A small drone's rotor shaft is driven through this gear, by a 10-tooth PA6 pinion of module 0.3, 20° and +0.35 profile shift, 8.55 mm from the shaft's axis. Measured upward from the top of a 4 mm collar on the shaft, the shaft is knurled to 3.04 mm as far as 4.55 mm, the pinion's teeth run from 2.95 to 6.95 mm, the motor's face lies at 2.45 mm, and a bearing's inner ring, 3.8 mm across, starts at 5.35 mm; the housing leaves a radius of 7.9 mm. The gear passes on 5.5 N mm at up to 8,200 rpm and hands the rotor's upward pull of 0.7 N to that ring, in greased, dusty air, and the yearly need is 400,000.

The centre distance fixes the tooth count: 2 x 8.55 / 0.3 - 10 = 47. A shift of -0.35 balances the pinion's, so the standard distance holds, and 0.1 mm is taken off the teeth for backlash.

The tooth force is only 5.5 / 7.05 = 0.8 N, so moulded acetal is enough; it runs well against PA6. The toothed rim is 1.9 mm wide, from 3.15 to 5.05 mm over the collar. It stays within the pinion's teeth and clears the motor's face by 0.7 mm.

The hub is 5.2 mm long, much longer than the rim. It stands on the collar and ends 0.15 mm under the bearing, narrowed to 4 mm there so that it bears on the inner ring. Its 3.0 mm bore grips the knurl with 0.04 mm of interference. Six spokes, 1.2 mm thick, join hub and rim in place of a solid web, which saves mass.

CAD program (build123d, mm):

```python
"""Spur gear. z = 0 is the underside of the toothed rim, 3.15 mm above the top of the shaft's collar; POD_TOP and the levels named _Z count from a plane 22.7 mm below the rim."""

import math
from build123d import *

THIN = 1.0  # the housing's wall over the upper bearing
POD_TOP = 28.4
MODULE = 0.3
GEAR_TEETH = 47
SHIFT = 0.35
BACKLASH = 0.1
GEAR_Z = 22.7
GEAR_WIDE = 1.9
SPOKES, SPOKE_THICK = 6, 1.2
BEARING_WIDE = 2.5
RING_D = 3.8
LOWER_BEARING_Z, UPPER_BEARING_Z = 16.2, POD_TOP - THIN - BEARING_WIDE
END_PLAY = 0.15
SHAFT_D = 3
STOP_HIGH = 0.7
STOP_Z = LOWER_BEARING_Z + BEARING_WIDE + END_PLAY


def polar(radius, angle, centre=(0, 0)):
    return centre[0] + radius * math.cos(math.radians(angle)), centre[1] + radius * math.sin(math.radians(angle))


def rounds(places, *steps, plane=Plane.XY):
    """Round bosses or holes through steps (level, diameter), one at each place."""
    with BuildPart() as one:
        with BuildSketch(Plane.XZ):
            Polygon((0, steps[0][0]), *[(d / 2, z) for z, d in steps], (0, steps[-1][0]), align=None)
        revolve(axis=Axis.Z)
    return [plane.location * Pos(*place) * one.part for place in places]


def gear_outline(teeth, shift, backlash):
    """Involute teeth of 20 degrees, the first on the x axis."""
    pitch, pressure = MODULE * teeth / 2, math.radians(20)
    base, tip, root = pitch * math.cos(pressure), pitch + MODULE * (0.95 + shift), pitch - MODULE * (1.25 - shift)
    involute = lambda r: math.tan(a := math.acos(min(base / r, 1))) - a
    thick = MODULE * (math.pi / 2 + 2 * shift * math.tan(pressure)) - backlash
    half = lambda r: math.degrees(thick / (2 * pitch) + involute(pitch) - involute(r))
    middle = (max(root, base) + tip) / 2
    edges = []
    for k in range(teeth):
        turn, step = 360 * k / teeth, 360 / teeth
        up, down = ([polar(r, turn + side * half(r)) for r in (root, middle, tip)] for side in (-1, 1))
        edges += [Edge.make_three_point_arc(*up), Edge.make_line(up[2], down[2]), Edge.make_three_point_arc(*down[::-1]), Edge.make_line(down[0], polar(root, turn + step - half(root)))]
    return Face(Wire(edges))


foot, top = STOP_Z + STOP_HIGH - GEAR_Z, UPPER_BEARING_Z - END_PLAY - GEAR_Z
with BuildPart() as gear:
    extrude(gear_outline(GEAR_TEETH, -SHIFT, BACKLASH), amount=GEAR_WIDE)
    Cylinder(5.6, 3 * GEAR_WIDE, mode=Mode.SUBTRACT)
    with BuildSketch(Plane.XY.offset(GEAR_WIDE / 2)):
        with PolarLocations(3.8, SPOKES):
            Rectangle(4.6, 1.1)  # spokes
    extrude(amount=SPOKE_THICK / 2, both=True)
    add(rounds([(0, 0)], (foot, 4.9), (GEAR_WIDE / 2, 5), (top - 0.4, 4.96), (top, RING_D + 0.2)))  # it stands on the shaft's collar and bears on the upper inner ring
    add(rounds([(0, 0)], (foot, SHAFT_D + 0.4), (foot + 0.3, SHAFT_D), (top, SHAFT_D)), mode=Mode.SUBTRACT)

result = gear.part
```
